A ring-shaped light channel on a toy quadcopter needs a cover that keeps its LED strip in and stops light escaping upward. Datum: the ring's axis, with z 0 on the six stops inside the channel.
- Channel mouth: radii 37.7 to 40.5, at z 0.7. The channel's floor is at z -6.4.
- Three windows in the channel's inner wall, at the roots of the ring's three spokes, 120° apart, 2.4 wide, with their upper edge at z -5.0. The wall's channel face is at radius 37.77 there.
- The strip and its LEDs stand between radii 39.1 and 39.8, up to z -0.4.
- The canopy comes as near as radius 40.65, in a notch of the outer wall.
- It must not rattle under rotor vibration, and goes on by hand from above without tools.
- 800,000 a year.

Black ABS blocks the light and is springy enough for small hooks; injection moulding suits the volume.

The cover is an arched band, 1.5 high, from radius 37.85 to 40.53. It has 0.15 of play at the inner wall and a press of 0.03 at the outer one, so it can't rattle.

Three hooks, 2 wide, reach down to the windows and catch at z -5.1, which leaves 0.1 under the windows' edge. Each barb stands in 0.4. Passing the wall bends the 0.93 thick leg by about 0.39 over 5.1, a strain of 1.5 x 0.93 x 0.39 / 5.1² = 2 %, acceptable for one quick snap. The legs reach out to radius 38.8, clear of the strip, and their tips end at z -6.0, 0.4 above the channel's floor.

The hooks widen upward, so the mould closes round them without slides. A flat 0.5 deep on the outer edge, at one hook, takes the gate. Cut through the band's full height, it would open a slit along the channel wall, up to 0.5 wide and 13 long, through which light escapes upward. So it starts 0.8 above the band's underside, and the lip under it keeps the full radius of 40.53 and closes the slit. The gate runs in over this lip and is cut at its edge; what is left of it lies 0.1 above the wall's top and can't touch the wall. A lip only 0.4 high would leave the stub facing the wall, and just 0.1 of full radius above the 0.3 lead-in.

The model, in CadQuery:

```python
"""Rim."""

from math import radians, tan
import cadquery as cq

WALL = 0.9  # the mouldings' wall
PLATE = 1  # wide flat walls
SHUT_OFF = tan(radians(3))  # lean of the edges along which a mould's halves slide together
GATE_ROOM = 0.5  # free in front of a gate's vestige
LEAD_IN = 0.3
PLAY = 0.15  # between mouldings
RING_R = 41.5
RING_TOP = 31
CHANNEL_IN_R = 37.7
CHANNEL_OUT_R = 40.5
RIM_BOTTOM = 30.3
RIM_TOP = 31.8
RIM_IN_R = CHANNEL_IN_R + PLAY
RIM_PRESS = 0.03  # at its outer edge, against rattling
HOOK_W = 2  # one hook at each spoke
HOOK_Z = 25.2  # its catching face
HOOK_BARB = 0.4
SPOKES = 3


def make_rim():
    """Closes the light channel; three tapered hooks snap into the windows at the spokes' roots."""
    inner, outer, top = RIM_IN_R, CHANNEL_OUT_R + RIM_PRESS, RIM_TOP - RIM_BOTTOM
    middle, eaves, catch, leg = (inner + outer) / 2, RING_TOP + 0.1 - RIM_BOTTOM, HOOK_Z - RIM_BOTTOM, inner - 0.06
    rim = (
        cq.Workplane("XZ")
        .moveTo(inner, eaves)
        .lineTo(inner, LEAD_IN)
        .lineTo(inner + 0.15, 0)
        .lineTo(outer - 0.15, 0)
        .lineTo(outer, LEAD_IN)
        .lineTo(outer, eaves)
        .threePointArc((middle, top), (inner, eaves))
        .close()
        .revolve(360, (0, 0, 0), (0, 1, 0))
    )
    # a flat beside the canopy keeps the gate's vestige above the channel's wall; the lip under it keeps the light in
    rim = rim.cut(
        cq.Workplane("XY", origin=(CHANNEL_OUT_R - GATE_ROOM, 0, eaves))
        .box(PLATE, RING_R, top, centered=(False, True, False))
    )

    far = leg + WALL + 0.03
    root_near, root_far = inner + 0.01, leg + PLATE + 0.03
    shank = (
        cq.Workplane("XY", origin=((leg + far) / 2, 0, catch))
        .rect(far - leg, HOOK_W)
        .workplane(offset=eaves - catch)
        .center((root_near + root_far) / 2 - (leg + far) / 2, 0)
        .rect(root_far - root_near, HOOK_W + 2 * SHUT_OFF * (eaves - catch))
        .loft(ruled=True)
    )
    barb = (
        cq.Workplane("XZ")
        .polyline([
            (leg + 0.05, catch - WALL),
            (far, catch - WALL),
            (far, catch),
            (leg - HOOK_BARB, catch),
            (leg - HOOK_BARB, catch - 0.2),
        ])
        .close()
        .extrude(HOOK_W / 2, both=True)
    )
    hook = shank.union(barb)
    for i in range(SPOKES):
        rim = rim.union(hook.rotate((0, 0, 0), (0, 0, 1), i * 360 / SPOKES))
    return rim


result = make_rim()
```
